The top and bottom edges of an incubator door each need a length of seal that also holds a magnet strip, 9 × 3 × 589 mm. Distances across it count outward from a line 394 mm above or below the door's middle.

Along that line the rail meets the two upright seals at square corners, 588 mm apart. It is stuck to the door's flat inner panel. When shut, the steel frame lies 15.2 mm from the panel. Flat steel is free from 15 mm inside the line to 18 mm outside it.

The magnet pulls this length shut with about 15 N, and must settle flat even if the door hangs slightly askew. Air at 4 to 60 °C must not pass, and the seal is wiped with 70% ethanol. The yearly quantity is 2000.

With only 15 N along nearly 600 mm, the seal has to yield easily. I separate the jobs: a soft bellows lets the magnet find the steel, and a thin lip closes the air gap.

TPE is extruded in one hollow section and mitred at 45°, so that the four lengths can be welded into a ring. An 18 mm wide base, 1 mm thick, gives the adhesive its area. Above it the bellows has 0.6 mm walls folded inward to a waist, and can stretch, shorten or lean.

The magnet's chamber is 9.6 × 3.2 mm inside, enough to push the strip through. Only 0.6 mm of skin lies between magnet and steel, because pull falls quickly with distance. The chamber's top is 15.2 mm from the panel, so it meets the frame when the door is shut.

The lip is about 0.6 mm thick, slants inward, away from the magnet, and stands 1.5 mm beyond the frame's plane when free. Closing bends it, and that makes the seal.

The part in CadQuery (millimetres):

```python
"""Gasket rail."""

import cadquery as cq

T = 1
SS = 0.8
DOOR_Y = -45
PANE_T = 4
SEAL_T = 2
SPACER = (6, 16)
DOOR_T = T + 2 * (SEAL_T + PANE_T) + SPACER[1] + SS
GAP = -DOOR_Y - DOOR_T  # the gasket fills it, and fingers hook into it
GASKET_W = 588
SQUEEZE = 1.5

BELLOWS = GAP - 4.4
WAIST = (1 + BELLOWS) / 2
GASKET = [(-6, 0), (12, 0), (12, 1), (10.4, 1), (7.4, WAIST), (10.4, BELLOWS), (10.4, GAP), (-0.4, GAP), (-0.4, BELLOWS + 0.7), (-8.7, GAP + SQUEEZE), (-9, GAP + 1),
          (-0.4, BELLOWS), (2.6, WAIST), (-0.4, 1), (-6, 1)]
GASKET_ROOMS = [[(0.2, BELLOWS + 0.6), (9.8, BELLOWS + 0.6), (9.8, GAP - 0.6), (0.2, GAP - 0.6)], [(0.3, 1), (9.7, 1), (6.7, WAIST), (9.7, BELLOWS), (0.3, BELLOWS), (3.3, WAIST)]]
length = GASKET_W

profile = cq.Workplane("YZ").polyline(GASKET).close()
for room in GASKET_ROOMS:
    profile = profile.polyline(room).close()
rail = profile.extrude(length, both=True)

# both ends mitred at 45 degrees, length measured at y = 0
mitre = (
    cq.Workplane("XY")
    .polyline([(-length / 2 + 20, -20), (length / 2 - 20, -20), (length / 2 + 20, 20), (-length / 2 - 20, 20)])
    .close()
    .extrude(2 * GAP, both=True)
)

result = rail.intersect(mitre)
```
